Six of these join the centre disc of an open steel wheel to its rim, on each of a vehicle's four wheels, so 480 are needed a year. From the wheel's axis, the rim's inner face is at 290 mm and is 30 mm wide; the disc is 160 mm in diameter and 6 mm thick, has a 66 mm pilot hole, and is held by M12 bolts on a 112 mm circle, one midway between each two spokes. A jam puts 450 N m through one wheel, and a tight turn pushes sideways with 1.2 kN at the ground, 324 mm below the axis; mud must fall through.

The side push is the hard case. If one spoke took all of it, it would bend at the disc's edge with 1,200 N × 0.244 m = 293 N m. Square S355 tube of 25 × 1.5 mm has a section modulus of about 970 mm³ with its rounded corners, so that makes some 300 MPa, still under yield, and in truth the rim shares it out. A jam's 450 N m, split over six, adds about 56 MPa.

Tube is light, welds flat onto the disc and needs only two square saw cuts. Its outer end is cut so that its edges just meet the curved rim, which leaves a gap of 0.3 mm in the middle for the weld to close. It starts 38 mm from the axis, inside the bolt circle, and so stiffens the disc between the bolts. Its side stays 15 mm from their centres, enough for a socket. The length is 251.7 mm.

The model, in OpenSCAD:

```openscad
// Spoke, along z from its inner end, which lies 38 from the wheel's axis.

$fn = 96;

HOOP_R = 305;
HOOP_T = 15;
SPOKE_W = 25;
SPOKE_WALL = 1.5;
SPOKE_FROM = 38;
SPOKE_L = sqrt(pow(HOOP_R - HOOP_T, 2) - pow(SPOKE_W, 2) / 4) - SPOKE_FROM;
eps = 0.01;

module rounded_square(w, r) {
    offset(r) square(w - 2 * r, center = true);
}

module box_section(w, wall) {
    difference() {
        rounded_square(w, 2 * wall);
        rounded_square(w - 2 * wall, wall);
    }
}

linear_extrude(SPOKE_L) box_section(SPOKE_W, SPOKE_WALL);
```
